Carriages share one track, and a drive motor sticks out behind each. This part carries a buffer so that the buffer touches the following carriage before the motor does.

Requirements, measured rearward from the flat steel plate that closes the carriage's side beam:
- The motor ends at 438 mm.
- The following carriage offers a flat striking face. In line with the motor, its foremost part stands 56 mm ahead of that face.
- The buffer is 50 mm across and 40 high, with an M10 stud 15 mm long. It may squash by half its height, at 16 kN.
- Motor and following carriage must not touch even then.
- The plate is 100 mm wide and may be welded to.
- The buffer must be replaceable by hand.

Indoors. 36 a year.

The length follows from the worst moment, with the buffer squashed to 20 mm. Strut and buffer must then still reach past the motor and the other carriage's overhang: 438 + 56 = 494 mm, so the strut needs at least 474. I make it 488 and keep 14 mm in hand.

Round S235 bar, 40 mm across, is sawn to length and welded to the plate by its plain end. At 16 kN it carries 13 MPa. Fixed at one end only, it would buckle at about 270 kN, so a knock slightly off centre does no harm either. A tube would be lighter, but it would need a plug for the thread.

The free end has an M10 thread 20 mm deep for the 15 mm stud, so the buffer seats on the bar's end face and screws off by hand. Nothing else needs machining.

The model, in CadQuery:

```python
"""Buffer strut."""

import cadquery as cq

PITCH = {4: 0.7, 5: 0.8, 6: 1, 8: 1.25, 10: 1.5, 12: 1.75, 16: 2, 24: 3}
STRUT_D = 40
STRUT_L = 488


def blind_thread(wp, d, depth):
    """A blind tapped hole, its core drilled three pitches deeper."""
    return wp.cboreHole(d - PITCH[d], d, depth, depth + 3 * PITCH[d])


strut = cq.Workplane("XY").circle(STRUT_D / 2).extrude(STRUT_L)

result = blind_thread(strut.faces(">Z").workplane(), 10, 20)
```
